- Joins a drone's motor to the end of its arm, and houses and cools the speed controller.
- Datum: rotor axis where it crosses the arm axis; the arm lies toward −x, z is up.
- Motor: 88 mm base at z 12, four M4 threads at 37 mm radius, at 45 degrees and every 90 from there.
- Arm: 40 mm carbon tube ending at x −60, with a 3.1 mm hole in its +y side at x −72. Leads come out of its bore.
- Controller: potted, 54 mm across and 16 mm high, 80 A; the motor's leads leave its top, the others its side toward the arm.
- Below, on some arms: a spray rod's flange with a 9.9 by 2 mm spigot and three M3 clearance holes at 12.8 mm radius, at 0, 120 and 240 degrees from +x.
- Lamp, 11 by 24 mm, under x −50.
- Loads: 147 N upward, 5.5 N m about the rotor axis.
- Rain and spray get in.
- 900 a year.

One piece of 6061-T6 can be bracket, housing and heat sink, so I mill the mount from solid.

The cup is 88 mm across to match the motor, with 2 mm wall and floor. The controller stands on a 36 mm pad that lifts it 4 mm off the floor and takes its heat. The pad is 6 mm thick, which also gives the rod's three M3 screws their thread. Four 6 mm holes beside the controller let water out.

Four bosses pass the motor screws from below, and the motor's base closes the cup. Above the controller 13 mm remain for the leads.

The tube enters a 39 mm long socket, slit on one side and drawn tight by two M3 screws, so the carbon is gripped all round. An M3 screw in the tube's side hole sets the motor upright and stops it turning on the arm. The leads pass through an 18 mm bore.

CAD program (FreeCAD, mm):

```python
"""Motor mount."""

import math
import FreeCAD as App
import Part
from FreeCAD import Vector

TUBE_D = 40
BOND = 0.1  # play of a bonded seat; a pinched one, as here, has half of it
CLEAR = {3: 3.4, 4: 4.5, 5: 5.5, 6: 6.6}  # clearance holes
LEAD_IN = 0.5
POD_D, POD_FLOOR, POD_TOP, POD_WALL, POD_FILLET = 88, -23, 12, 2, 8
NECK_FLOOR = -15
SOCKET_D, POD_SOCKET_FROM, POD_SOCKET_TO, POD_TUBE_END = 46, -99, -56, -60
PINCH_XS, PINCH_Y, PINCH_EAR_Y, PINCH_EAR_Z, PINCH_EAR_TO, PINCH_SLIT = (-93, -82), -26, -31, 8, -77, 1.5
PINCH_SEAT_D, PINCH_SEAT_Z, POD_SCREW_X = 6.4, 7, -72
SAW_D, SAW_AT = 40, (-82, -37)  # the slit runs out in the saw's round
MOTOR_SCREW_R, MOTOR_BOSS_R, MOTOR_SEAT_D, MOTOR_SEAT_DEEP = 37, 5.5, 8, 4.5
ESC_PAD_D, ESC_PAD_T, ROD_SCREW_R, SPIGOT_D, SPIGOT_L = 36, 6, 12.8, 10, 2
POD_DRAIN_D, POD_DRAIN_R = 6, 33  # four holes in the cup's floor, 4 mm below the speed controller
LEAD_BORE = 18
LEAD_BORE_Z = -2
LAMP_WIRE_HOLE = 3
POD_LAMP_X = -50
X, Y, Z = Vector(1, 0, 0), Vector(0, 1, 0), Vector(0, 0, 1)


def sin(degrees):
    return math.sin(math.radians(degrees))


def cos(degrees):
    return math.cos(math.radians(degrees))


def polar(r, degrees, side=0):
    return (r * cos(degrees) - side * sin(degrees), r * sin(degrees) + side * cos(degrees))


def face(curves):
    """A flat face within a closed outline, its curves in order."""
    return Part.Face(Part.Wire([c.toShape() for c in curves]))


def corner(centre, start, end):
    """The short arc round a centre."""
    middle = (start - centre) + (end - centre)
    middle.normalize()
    return Part.Arc(start, centre + middle * (start - centre).Length, end)


def tongued(r, tip, half):
    """A circle with a tongue along -x, filleted where they meet."""
    x = -math.sqrt((r + POD_FILLET) ** 2 - (half + POD_FILLET) ** 2)
    upper, lower = Vector(x, half + POD_FILLET, 0), Vector(x, -half - POD_FILLET, 0)
    upper_line, lower_line = Vector(x, half, 0), Vector(x, -half, 0)
    upper_round, lower_round = upper * (r / (r + POD_FILLET)), lower * (r / (r + POD_FILLET))
    return face([
        Part.LineSegment(Vector(tip, -half, 0), Vector(tip, half, 0)),
        Part.LineSegment(Vector(tip, half, 0), upper_line),
        corner(upper, upper_line, upper_round),
        Part.Arc(upper_round, Vector(r, 0, 0), lower_round),
        corner(lower, lower_round, lower_line),
        Part.LineSegment(lower_line, Vector(tip, -half, 0)),
    ])


MOTOR_SCREWS = [polar(MOTOR_SCREW_R, a) for a in (45, 135, 225, 315)]
ROD_SCREWS = [polar(ROD_SCREW_R, a) for a in (0, 120, 240)]
POD_DRAINS = [polar(POD_DRAIN_R, a) for a in (0, 90, 180, 270)]

# socket
socket = tongued(SOCKET_D / 2, PINCH_EAR_Y, PINCH_EAR_Z).extrude(Z * (POD_SOCKET_TO - POD_SOCKET_FROM))
socket.Placement = App.Placement(Vector(POD_SOCKET_FROM, 0, 0), App.Rotation(Y, Z, X))
behind_ear = Part.Face(Part.makePolygon([
    Vector(x, y, -SOCKET_D)
    for x, y in (
        (PINCH_EAR_TO, PINCH_EAR_Y),
        (PINCH_EAR_TO, PINCH_EAR_Y - 5),
        (0, PINCH_EAR_Y - 5),
        (0, -SOCKET_D / 2),
        (PINCH_EAR_TO + 10, -SOCKET_D / 2),
        (PINCH_EAR_TO, PINCH_EAR_Y),
    )
])).extrude(Z * (2 * SOCKET_D))
root = Vector(PINCH_EAR_TO + 10, -SOCKET_D / 2, 0)
behind_ear = behind_ear.makeFillet(POD_FILLET, [e for e in behind_ear.Edges if (e.CenterOfMass - root).Length < 0.01])
socket = socket.cut(behind_ear)

# mount
neck = tongued(POD_D / 2, POD_SOCKET_TO, SOCKET_D / 2).extrude(Z * (POD_TOP - NECK_FLOOR))
neck.translate(Vector(0, 0, NECK_FLOOR))
cup = Part.makeCylinder(POD_D / 2, NECK_FLOOR - POD_FLOOR, Vector(0, 0, POD_FLOOR))
cup = cup.makeChamfer(1, [e for e in cup.Edges if e.CenterOfMass.z < POD_FLOOR + 1])
mount = neck.fuse(cup).removeSplitter().fuse(socket).removeSplitter()

room_r = POD_D / 2 - POD_WALL
round_r = 6  # round corners beside the bosses
reach, span = room_r - round_r, MOTOR_BOSS_R + round_r
along = (reach ** 2 + MOTOR_SCREW_R ** 2 - span ** 2) / (2 * MOTOR_SCREW_R)
side = math.sqrt(reach ** 2 - along ** 2)
curves = []
for a in (45, 135, 225, 315):
    boss = Vector(*polar(MOTOR_SCREW_R, a))
    before, after = Vector(*polar(along, a, -side)), Vector(*polar(along, a, side))
    following = Vector(*polar(along, a + 90, -side))
    boss_from = boss + (before - boss) * (MOTOR_BOSS_R / span)
    boss_to = boss + (after - boss) * (MOTOR_BOSS_R / span)
    wall_from = after * (room_r / reach)
    curves += [
        corner(before, before * (room_r / reach), boss_from),
        Part.Arc(boss_from, Vector(*polar(MOTOR_SCREW_R - MOTOR_BOSS_R, a)), boss_to),
        corner(after, boss_to, wall_from),
        Part.Arc(wall_from, Vector(*polar(room_r, a + 45)), following * (room_r / reach)),
    ]
room = face(curves).extrude(Z * (POD_TOP - POD_FLOOR - POD_WALL))
room.translate(Vector(0, 0, POD_FLOOR + POD_WALL))
mount = mount.cut(room)
mount = mount.fuse(Part.makeCylinder(ESC_PAD_D / 2, ESC_PAD_T, Vector(0, 0, POD_FLOOR))).removeSplitter()

cuts = [Part.makeCylinder(SPIGOT_D / 2, SPIGOT_L + LEAD_IN, Vector(0, 0, POD_FLOOR))]
for x, y in ROD_SCREWS:
    cuts.append(Part.makeCylinder(1.5, ESC_PAD_T, Vector(x, y, POD_FLOOR)))  # M3
for x, y in POD_DRAINS:
    cuts.append(Part.makeCylinder(POD_DRAIN_D / 2, POD_WALL, Vector(x, y, POD_FLOOR)))
for x, y in MOTOR_SCREWS:
    cuts.append(Part.makeCylinder(CLEAR[4] / 2, POD_TOP - POD_FLOOR, Vector(x, y, POD_FLOOR)))
    cuts.append(Part.makeCylinder(MOTOR_SEAT_D / 2, MOTOR_SEAT_DEEP, Vector(x, y, POD_FLOOR)))

seat = TUBE_D + BOND / 2
cuts.append(Part.makeCylinder(seat / 2, POD_TUBE_END - POD_SOCKET_FROM, Vector(POD_SOCKET_FROM, 0, 0), X))
cuts.append(Part.makeCone(seat / 2 + LEAD_IN, seat / 2, LEAD_IN, Vector(POD_SOCKET_FROM, 0, 0), X))
cuts.append(Part.makeCylinder(LEAD_BORE / 2, 24, Vector(POD_TUBE_END, 0, LEAD_BORE_Z), X))
cuts.append(Part.makeCylinder(LAMP_WIRE_HOLE / 2, 8, Vector(POD_LAMP_X, 0, NECK_FLOOR)))

cuts.append(Part.makeBox(SAW_D, SAW_D, PINCH_SLIT, Vector(SAW_AT[0] - SAW_D, SAW_AT[1] - SAW_D / 2, -PINCH_SLIT / 2)))
cuts.append(Part.makeCylinder(SAW_D / 2, PINCH_SLIT, Vector(SAW_AT[0], SAW_AT[1], -PINCH_SLIT / 2)))
for x in PINCH_XS:
    cuts.append(Part.makeCylinder(CLEAR[3] / 2, SOCKET_D / 2, Vector(x, PINCH_Y, 0)))
    cuts.append(Part.makeCylinder(1.5, SOCKET_D / 2, Vector(x, PINCH_Y, -SOCKET_D / 2)))  # M3 in the lower ear
    cuts.append(Part.makeCylinder(PINCH_SEAT_D / 2, SOCKET_D / 2, Vector(x, PINCH_Y, PINCH_SEAT_Z)))
cuts.append(Part.makeCylinder(1.5, 8, Vector(POD_SCREW_X, SOCKET_D / 2 - 4, 0), Y))  # M3, for the locating screw

for tool in cuts:
    mount = mount.cut(tool)

result = mount.removeSplitter()
Part.show(result)
```
